A cabinet lock's spindle must stop dead after 90 degrees in both directions, at up to 5 N m, and this piece on the spindle does it. Depths run from the spindle's shoulder, against which an M6 screw clamps it together with a cam whose face lies 3 mm behind. The spindle has an 8 mm square there. In front, a fixed boss of about 10 mm radius ends 0.9 mm before the shoulder, with a wave washer, 0.4 mm thick when flat, in that gap; the boss carries one rib, about 4.2 mm wide, out to 11.9 mm radius. The rib ends level with the boss, and faces a flat of the square at both ends of the turn. Make 60,000 a year.

The stop has to reach forward round the boss to meet the rib, so the collar is a cup: 24 mm across, 9 mm high, with a 3 mm floor between shoulder and cam. A square hole of 8.1 mm takes the torque.

A quarter of the cup's wall, plus the rib's width, is cut away. The two flanks of that notch meet the rib's two sides 90 degrees apart. They overlap the rib by about 1.57 x 5.1 mm, so 5 N m gives some 455 N and 57 MPa, which zinc bears.

The notch stops 0.7 mm above the cup's floor. If the spindle is pushed forward, that edge meets the rib's end after 0.2 mm, before the wave washer is pressed flat. Die casting forms all of this with one parting and no machining; the surface is passivated.

The model, in CadQuery:

```python
"""Stop collar. Z points forward along the spindle, whose shoulder lies at SEAT_Z, not at zero.

BOSS_R and STOP_W are the sizes of the boss and its rib at SPIGOT_Z; both narrow by DRAFT towards BOSS_END.
"""

from math import radians, tan
import cadquery as cq

DRAFT, CORE_DRAFT, FINE_DRAFT = 1, 2, 0.5
PLAY = 0.2
BOSS_R = 10.2
BOSS_END = -24.6
STOP_W = 4.7
SPIGOT_Z = -5
SQUARE = 8
SQUARE_R = 0.8
COLLAR_R, COLLAR_H = 12, 9
SEAT_Z = -25.5
CAM_Z = -28.5
TOP_Z = CAM_Z + COLLAR_H


def collar_notch():
    """A quarter, and the width of the boss's rib. Its floor meets the rib before the wave washer is flat."""
    flank = STOP_W / 2 - (SPIGOT_Z - CAM_Z - COLLAR_H) * tan(radians(DRAFT))
    return (
        cq.Workplane("XY", origin=(COLLAR_R - flank, COLLAR_R - flank, TOP_Z))
        .rect(2 * COLLAR_R, 2 * COLLAR_R)
        .extrude(BOSS_END - PLAY - TOP_Z, taper=DRAFT)
    )


# The cup, with its drafted walls
collar = (
    cq.Workplane("XZ")
    .polyline([
        (0, CAM_Z),
        (COLLAR_R - COLLAR_H * tan(radians(DRAFT)), CAM_Z),
        (COLLAR_R, TOP_Z),
        (BOSS_R + 0.3, TOP_Z),
        (BOSS_R + 0.3 - (TOP_Z - SEAT_Z) * tan(radians(CORE_DRAFT)), SEAT_Z),
        (0, SEAT_Z),
    ])
    .close()
    .revolve(360, (0, 0), (0, 1))
)
collar = collar.edges("%CIRCLE").edges(">>Z[1]").fillet(0.3)
collar = collar.faces("<Z").edges().fillet(0.8)

# The square hole, run 1 mm past the end face
square = cq.Sketch().rect(SQUARE + PLAY / 2, SQUARE + PLAY / 2).vertices().fillet(SQUARE_R)
square_hole = (
    cq.Workplane("XY", origin=(0, 0, SEAT_Z))
    .placeSketch(square)
    .extrude(CAM_Z - SEAT_Z - 1, taper=FINE_DRAFT)
)

result = collar.cut(collar_notch()).cut(square_hole)
```
